- A spring cylinder helps a robot's arm carry its weight. Its inner coil spring is long and slim and would bow sideways; this part keeps it straight.
- Spring: 88 mm inside, 118 mm outside. It is 741 mm long with the arm upright and 431 mm at the arm's hard stop.
- Piston, at one end of the spring: structural steel, with a spigot of 77.6 mm, 15 mm long. The part stays on the piston. Six 12 mm air holes on a 58 mm circle open through the spigot and must stay free.
- Opposite end: a boss 84 mm across stands 15 mm up inside the spring.
- A 40 mm rod runs through the middle.
- Load: light side rubbing, greased, with each arm stroke.
- Needed: 300 a year.

At the hard stop there are 431 − 15 = 416 mm between piston and boss. A guide 400 mm long uses nearly all of it and leaves 16 mm. With the arm upright, 741 − 400 − 15 = 326 mm of spring are unguided, about three coil diameters, which is short enough to stand straight.

The outside is 84 mm, 2 mm clear of the spring all round, so the coils can slide. As they are compressed they grow a little outward, away from the guide. A 3 mm wall makes the bore 78 mm. That slips over the piston's spigot and leaves the air holes, which reach out to 70 mm, open.

The load is only rubbing, so plain S355 tube does, sawn to length and chamfered. It welds readily to the steel piston, and the spigot centres it for that.

Both ends have a chamfer of 2 mm at 45° on the outside. At the piston the spigot fills the bore, so the weld has to go round the outside, where the spring's end coil leaves it only 2 mm. A 3 mm fillet on a square end would reach 1 mm under the coil. The chamfer takes the weld, which must not stand out past the 84 mm. At the free end the coils slide over the edge with each stroke, and a sharp one would score them.

The model, in FreeCAD:

```python
"""Spring guide."""

import FreeCAD as App
import Part
from FreeCAD import Vector

SPRING_GUIDE_D = 84
SPRING_GUIDE_WALL = 3
SPRING_GUIDE_LENGTH = 400
SPRING_GUIDE_CHAMFER = 2  # outside only: it takes the weld at the piston, and leads the coils over the free end

outside = SPRING_GUIDE_D / 2
inside = outside - SPRING_GUIDE_WALL

# A half section of points (r, z), revolved.
points = [
    (inside, -SPRING_GUIDE_LENGTH),
    (outside - SPRING_GUIDE_CHAMFER, -SPRING_GUIDE_LENGTH),
    (outside, -SPRING_GUIDE_LENGTH + SPRING_GUIDE_CHAMFER),
    (outside, -SPRING_GUIDE_CHAMFER),
    (outside - SPRING_GUIDE_CHAMFER, 0),
    (inside, 0),
]
profile = Part.Face(Part.makePolygon([Vector(r, 0, z) for r, z in points + points[:1]]))

result = profile.revolve(Vector(0, 0, 0), Vector(0, 0, 1), 360)
Part.show(result)
```
